Cables, hoses and a laser fiber run along the side of a cutting machine's bed in a covered tray. Yours is the last length, where they come up from a service box below. Datum: the shop floor under the machine's centre line, at the middle of this length.

- Two brackets at x ±400, tops at 575, with M4 threads at y −1525 and −1345, placed within ±0.5.
- The lid's inside runs from y −1540 to −1330.5, its underside at 617. Its M4 screws enter the outer side at x −660, −346 and 554, height 603.
- The previous tray ends at x −711; ours may reach 715.
- The service box lies below x 456 to 686, y −1517 to −1300. The lines rise between y −1490 and −1380, and the fiber turns along the tray at 100 radius.

The load is about 5 kg of lines. Dusty hall; 60 a year.

A channel of 2 mm DC01 is ample for 5 kg of lines and takes two bends. It is 208 wide outside, from y −1540 to −1332, so the lid slips over it with 1.5 of play. Its walls are 40 high and end 2 below the lid. The length is 1,422.

Over the service box the floor has an opening 202 x 164 with corners of 8. It is that long for the fiber: turning at 100 radius, it has already moved about 25 sideways where it passes the sheet, and the other lines rise beside it. Across, the opening leaves over 20 beyond the outermost lines. The lines lie over its edge at x 470 where they turn along the tray, and bare 2 mm sheet can chafe through their sheaths. That edge therefore gets a push-on rubber edge trim for 2 mm sheet, 148 long, which covers the straight between the corners and so all the lines. It goes on after coating. Its legs reach about 8 back from the edge, so this edge keeps 14 inside the box's outline, and the legs clear the box's wall below.

The four bracket holes are 5.5 for M4 screws. That gives ±0.75, which covers the threads' ±0.5. The lid's screws need threads that 2 mm sheet cannot offer, so three 5.4 holes in the outer wall take M4 press nuts. Powder coating suits the hall.

The model, in build123d:

```python
"""Rear tray."""

import math
from itertools import product as combinations
from build123d import *

UP = (0, 0, 1)
REAR = (1, 0, 0)
FAR = (0, 1, 0)
CUT = Mode.SUBTRACT


def both(size, middle=0):
    return (middle - size, middle + size)


def row(count, pitch, middle=0):
    return [middle + pitch * (k - (count - 1) / 2) for k in range(count)]


def grid(xs, ys, zs):
    return list(combinations(*(v if isinstance(v, (list, tuple)) else [v] for v in (xs, ys, zs))))


def shifted(points, x=0, y=0, z=0):
    return [(p[0] + x, p[1] + y, p[2] + z) for p in points]


CLEAR = {3: 3.4, 4: 4.5, 5: 5.5, 6: 6.6, 8: 9, 10: 11, 12: 13.5}
CLINCH = {4: (5.4, 7.9, 2), 5: (6.4, 8.7, 2), 6: (8.7, 11, 4)}  # press nuts for thin sheet: hole, body, height
SKIN = 2
TRAY_Y = (-1540, -1332)
TRAY_Z = (575, 615)
TRAY_X = (-380, 5310)
TRAY_L = (TRAY_X[1] - TRAY_X[0]) / 4  # tray and lid in lengths that the brake takes
TRAY_MIDS = row(4, TRAY_L, sum(TRAY_X) / 2)
TRAY_SCREWS = grid(both(400), (-1525, -1345), TRAY_Z[0])
Y_CHAIN = dict(w=164, h=55, link=65, x=1500, y=-1436, z=(604.5, 1017.5), fixed=2880, moving=515, layers=(10, -5))
LID_L = (TRAY_X[1] - Y_CHAIN["fixed"] - 2) / 2
LID_MIDS, LID_SCREWS = row(2, LID_L, TRAY_X[1] - LID_L), grid(both(450), TRAY_Y[0], TRAY_Z[1] - 12)
SERVICE_X = (5055, 5285)
SERVICE_OUT = -1517


def rods(d, points, way, length, mode=Mode.ADD):
    with Locations(*[Plane(origin=p, z_dir=way).location for p in points]):
        Cylinder(d / 2, length, align=(Align.CENTER, Align.CENTER, Align.MIN), mode=mode)


def holes(d, points, way, depth):
    rods(d, points, way, depth, CUT)


def section_plane(axis, at):
    """The plane across an axis; its sketch takes the two other coordinates in their order."""
    return {"x": Plane.YZ.offset(at), "y": Plane.XZ.offset(-at), "z": Plane.XY.offset(at)}[axis]


def sketch(plane, corners):
    """An outline through corners (u, v), or (u, v, radius) where they are rounded."""
    with BuildSketch(plane) as outline:
        Polygon(*[c[:2] for c in corners], align=None)
        for corner in corners:
            if len(corner) == 3:
                fillet(outline.vertices().sort_by_distance(corner[:2])[0], corner[2])
    return outline.sketch


def prism(axis, span, corners, mode=Mode.ADD):
    way = {"x": REAR, "y": FAR, "z": UP}[axis]
    extrude(sketch(section_plane(axis, min(span)), corners), abs(span[1] - span[0]), dir=way, mode=mode)


def rectangle(u, v, *radius):
    return [(u[0], v[0], *radius), (u[1], v[0], *radius), (u[1], v[1], *radius), (u[0], v[1], *radius)]


def fold(axis, span, line, t=SKIN, radius=None):
    """Sheet bent about an axis. The line is its face on the outside of the first bend."""
    points = [Vector(p) for p in line]
    runs = [(b - a).normalized() for a, b in zip(points, points[1:])]
    turns = [math.copysign(1, a.cross(b).Z) for a, b in zip(runs, runs[1:])]
    normals = [Vector(-run.Y, run.X) * turns[0] for run in runs]
    mitres = [normals[0], *((a + b) / (1 + a.dot(b)) for a, b in zip(normals, normals[1:])), normals[-1]]
    faces = []
    for depth in (0, t):
        radii = [[], *([(radius or t) + (t - depth if turn == turns[0] else depth)] for turn in turns), []]
        faces.append([(p.X + m.X * depth, p.Y + m.Y * depth, *r) for p, m, r in zip(points, mitres, radii)])
    prism(axis, span, faces[0] + faces[1][::-1])


def inside(span, margin):
    return (min(span) + margin, max(span) - margin)


def lid_screws(middle):
    """Those of the lids' screws that fall on one length of the long tray."""
    return [s for x in LID_MIDS for s in shifted(LID_SCREWS, x - middle) if abs(s[0]) < TRAY_L / 2]


def tray(middle):
    fold("x", both(TRAY_L / 2), [(TRAY_Y[0], TRAY_Z[1]), (TRAY_Y[0], TRAY_Z[0]), (TRAY_Y[1], TRAY_Z[0]), (TRAY_Y[1], TRAY_Z[1])])
    holes(CLEAR[5], TRAY_SCREWS, UP, SKIN)
    for point in lid_screws(middle):
        holes(CLINCH[4][0], [point], FAR, SKIN)


with BuildPart() as p:
    tray(TRAY_MIDS[3])
    # The lines turn over the opening's edge at low x: it gets a rubber edge trim, 148 long, which is not drawn
    prism("z", both(5, TRAY_Z[0]), rectangle([x - TRAY_MIDS[3] for x in inside(SERVICE_X, 14)], (SERVICE_OUT + 3, TRAY_Y[1] - 18), 8), CUT)

result = p.part
```
